- One of two fixed uprights of a forklift's mast, in which the moving mast's rollers run. 300 a year.
- Datum: floor, truck's centreline; x outward, mm. From z 40 to z 2940.
- Rollers: 101.6 across, 28 wide, from x 210 to 238, to run with 0.4 play between a front and a rear track. They are picked from graded sizes to suit the track, and shims of 0 to 4 behind each set its side play. They travel from z 135 to z 2735.
- A bronze cap on each roller, with its face at x 241.5, takes side thrust.
- The moving mast's outer face lies at x 200.
- Brackets and ties are welded to the outside at x 256. One tie is welded to the back of the rear flange at z 605 to 630, and a roller's bracket to the front of the front flange at z 2830 to 2930.
- A thrust screw M16 x 1.5 passes through toward the moving mast at z 2910, in line with the rollers' centres.
- Worst load: 4.4 kN m of forward bending, and 7.5 kN on a roller.
- Indoors; the tracks are greased.

Two facing tracks and a side face that takes thrust make a channel, open toward the moving mast. Rolled mast channel has exactly this shape, so the rail is sawn from stock and no track is machined.

The section is 130 x 48 x 14 in S355. Its flanges stand 102 apart, which gives the rollers their 0.4 mm. Rolled stock can vary by as much as that, so the rollers are picked to suit the measured tracks. The flanges end at x 208, 8 mm clear of the moving mast. The inside of the web lies at x 242, half a millimetre beyond the bronze caps.

About its strong axis the section has 88,900 mm³, so 4.4 kN m makes 50 MPa. The 14 mm web also gives the thrust screw more than nine turns of thread, without a welded nut.

The sawn ends are broken by 0.3 mm. The roller tracks stay unpainted, since rollers would only peel the paint off.

CAD program (OpenSCAD, mm):

```openscad
// Outer rail. y = 0 is its outside, at the brief's x 256, and +y runs inward to the moving mast; z is the height over the floor.

$fn = 96;

EDGE_BREAK = 0.3;  // cut edges that a hand meets are brushed where the piece is too large to tumble
RAIL_D = 130;
RAIL_B = 48;
RAIL_T = 14;
MAST_LOW = 40;
OUTER_TOP = 2940;
THRUST_Z = 2910;
eps = 0.01;

// Upright bar over a convex profile, with the edges of both ends chamfered.
module bar(low, high) {
    hull() {
        translate([0, 0, low])
            linear_extrude(high - low)
                offset(delta = -EDGE_BREAK) children();
        translate([0, 0, low + EDGE_BREAK])
            linear_extrude(high - low - 2 * EDGE_BREAK)
                children();
    }
}

// Rolled mast channel, open toward +y, with its back on y = 0.
module rail(low, high) {
    // web
    bar(low, high)
        translate([-RAIL_D / 2, 0]) square([RAIL_D, RAIL_T]);
    // flanges
    for (x = [-RAIL_D / 2, RAIL_D / 2 - RAIL_T])
        bar(low, high)
            translate([x, 0]) square([RAIL_T, RAIL_B]);
}

difference() {
    rail(MAST_LOW, OUTER_TOP);
    translate([0, -eps, THRUST_Z])
        rotate([-90, 0, 0])
            cylinder(d = 16, h = RAIL_T + 2 * eps);
}
```
